- A syringe lies along the outside of a model excavator's boom and moves its stick. This part holds the syringe's nose and rocks with it by about 15°.
- Datum: the rocking axis, midway between the boom's two plates.
- Boom plates: inner faces 17 mm apart, 3 mm thick, each with a 4.5 mm round hole on the axis.
- Syringe: centre line 18 mm from the axis, clear of the boom's edge. PP nozzle, 4.6 mm at the root and 4.0 mm at the tip over 10 mm, bore 2 mm; flat shoulder 12 mm across. A soft tube goes on from behind.
- Load along the syringe: 10 N in work, up to 50 N if a pupil forces the arm. Suction in the tube can also make it pull, with up to 12 N.
- No glue. 3,000 a year.

The syringe runs 18 mm beside its hinge, so the seat becomes a paddle, laser-cut from 3 mm plywood.

Its foot is 16 × 5 mm, with 0.5 mm of play on each side. Tabs of 3 × 3 mm section turn in the 4.5 mm holes; their diagonal is 4.24 mm. A 9 mm neck leads to a 16 mm disc, which backs the whole 12 mm shoulder. The 4.3 mm hole wedges the cone, 0.30 to 0.12 mm tight. The 12 N pull acts 18 mm to the side too, and tips the shoulder about its far edge, 6 mm beyond the centre line: the wedge may have to hold 12 N × 24 mm / 6 mm = 48 N. At a friction of 0.2, less 0.03 for the taper, on 41 mm², that takes 7 MPa, which PP and wood may not keep up as they creep.

The section through the hole bends most: up to 180 N mm / 17.6 mm³ = 10 MPa at 10 N, and 51 MPa at 50 N. The sheet's face grain must run from foot to disc: across it, thin three-ply can break at little over 10 MPa.

The nozzle gives way sooner. If its root takes the whole moment, 10 N × 18 mm / 9.2 mm³ is 20 MPa, and PP yields near 30 MPa, at about 15 N. The seat therefore serves the 10 N push, but the forced 50 N is not met, and the hold against the 12 N pull is not sure. No other shape of seat cures that while it holds only the syringe's nose, 18 mm from the axis.

The lead engineer has to settle this before the seat is made, as the cure changes the boom plates and the brief's 18 mm. With the plates' holes 18 mm further out, on the syringe's centre line, neither push nor pull has a lever on the nozzle. The seat is then a straight bar of 16 × 12 mm, with the same tabs, the 4.3 mm hole in its middle and its face grain from tab to tab; 50 N bends it by at most 250 N mm / 11.6 mm³ = 22 MPa, and the pull asks only 12 N / (0.17 × 41 mm²) = 1.7 MPa of the wedge. But at the stick's full reach the syringe's lever on the stick falls from about 16 to 8 mm. There the 12 N pull has to hold the stick out, and gives only about 0.1 N m, before friction, in place of 0.2 N m. So the stick's linkage must be checked, and perhaps laid out anew, before the holes move. Until then the seat stays a paddle, to fit the holes where they are.

The part in OpenSCAD (millimetres):

```openscad
// Stick seat, lying flat: the rocking axis runs along X at y = 0, z = T / 2, and the syringe's shoulder rests on the face at z = T.

$fn = 96;

T = 3;
SIDE_PLAY = 0.5;            // between plates that turn on each other
TAB_LEAD = 0.4;             // lead-in at the tabs' corners
BOOM_GAP = 17;
PADDLE_REACH = 18;
PADDLE_D = 16;
PADDLE_NECK = 9;
PADDLE_FOOT = 5;
NOZZLE_HOLE = 4.3;          // the Luer cone wedges in it, 0.3 to 0.12 tight; a short one (7.5 long, 4.45 at its root) still grips

// A strip along X whose two ends are tabs.
module tabs(span, width) {
    hull() {
        square([span, width - 2 * TAB_LEAD], center = true);
        square([span - 2 * TAB_LEAD, width], center = true);
    }
}

module seat() {
    linear_extrude(T)
        difference() {
            union() {
                square([BOOM_GAP - 2 * SIDE_PLAY, PADDLE_FOOT], center = true);
                tabs(BOOM_GAP + 2 * T, T);
                translate([-PADDLE_NECK / 2, 0])
                    square([PADDLE_NECK, PADDLE_REACH]);
                translate([0, PADDLE_REACH])
                    circle(d = PADDLE_D);
            }
            translate([0, PADDLE_REACH])
                circle(d = NOZZLE_HOLE);
        }
}

seat();
```
